- Joins a robot's inner arm link to its elbow drive, and stands round the motor's foot.
- Datum: the cup's underside, on the elbow's axis.
- A round floor disc, 255.8 mm across and 36 mm thick, is welded in flush with the underside. The motor stands on it, on an adapter 180 mm across; the motor's flange reaches 84 mm from the axis.
- The link, a hollow beam 200 wide and 120 high, is welded to one side with its middle 70 mm up. A motor lead of 11 mm comes through from it.
- A stop under the link begins 150 mm from the axis.
- A zero gauge with two 6 mm pins, 56 mm apart, needs one hole 14 mm up on the right-hand side.
- Loads from the outer arm: 2.1 kN down, 1.6 kN m; about 20 kN sideways in a crash.
- 60 per year.

Stock pipe gives this shape with one saw cut, where a turned ring would waste most of its bar. Pipe of 273 x 10 mm leaves 13 mm to the stop and over 40 mm round the motor's flange for hands and the lead.

It is 132 mm high, so the link's upper edge at 130 mm still lands on the wall. The 1.6 kN m enters there as a pull of about 1.6 / 0.12 = 13 kN, where the wall keeps its full 10 mm; the matching push meets the floor disc.

From below the pipe is bored to 256 mm, 36 mm deep. That trues it for the disc, leaves 0.2 mm for welding and makes a shoulder that sets the disc's height. The wall beside it is 8.5 mm. A 40 mm hole at 88 mm passes the lead well above the floor, and the gauge hole is reamed after welding.

CAD program (FreeCAD, mm):

```python
"""Elbow cup."""

import FreeCAD as App
import Part
from FreeCAD import Vector

GAUGE_D, GAUGE_DEPTH = 6, 5  # a two-pin gauge in a pair of these holes sets a rotary axis to zero
WELD_SHOULDER = 1.5
CUP_D, CUP_WALL, CUP_H, CUP_CABLE_HOLE, CUP_CABLE_Z = 273, 10, 132, 40, 88
CUP_FLOOR_T = 36
CUP_SEAT = CUP_D - 2 * (CUP_WALL - WELD_SHOULDER)
ELBOW_GAUGE_Z = (14, -42)  # heights of the gauge's two holes: the cup's, and the one in the outer arm below it


def drilled(shape, place, way, d, depth):
    """The drill starts 1 mm outside the surface; way is a unit vector into the part."""
    return shape.cut(Part.makeCylinder(d / 2, depth + 1, place - way, way))


def reamed(shape, place, way, d, depth):
    """A blind hole for a gauge pin."""
    shape = drilled(shape, place, way, d, depth)
    return drilled(shape, place, way, d - 0.2, depth + 0.5)


cup = Part.makeCylinder(CUP_D / 2, CUP_H)
cup = cup.cut(Part.makeCylinder(CUP_D / 2 - CUP_WALL, CUP_H + 2, Vector(0, 0, -1)))
cup = drilled(cup, Vector(0, 0, 0), Vector(0, 0, 1), CUP_SEAT, CUP_FLOOR_T)
cup = drilled(cup, Vector(0, CUP_D / 2, CUP_CABLE_Z), Vector(0, -1, 0), CUP_CABLE_HOLE, 2 * CUP_WALL)  # into the link
cup = reamed(cup, Vector(CUP_D / 2, 0, ELBOW_GAUGE_Z[0]), Vector(-1, 0, 0), GAUGE_D, GAUGE_DEPTH)

result = cup.removeSplitter()
Part.show(result)
```
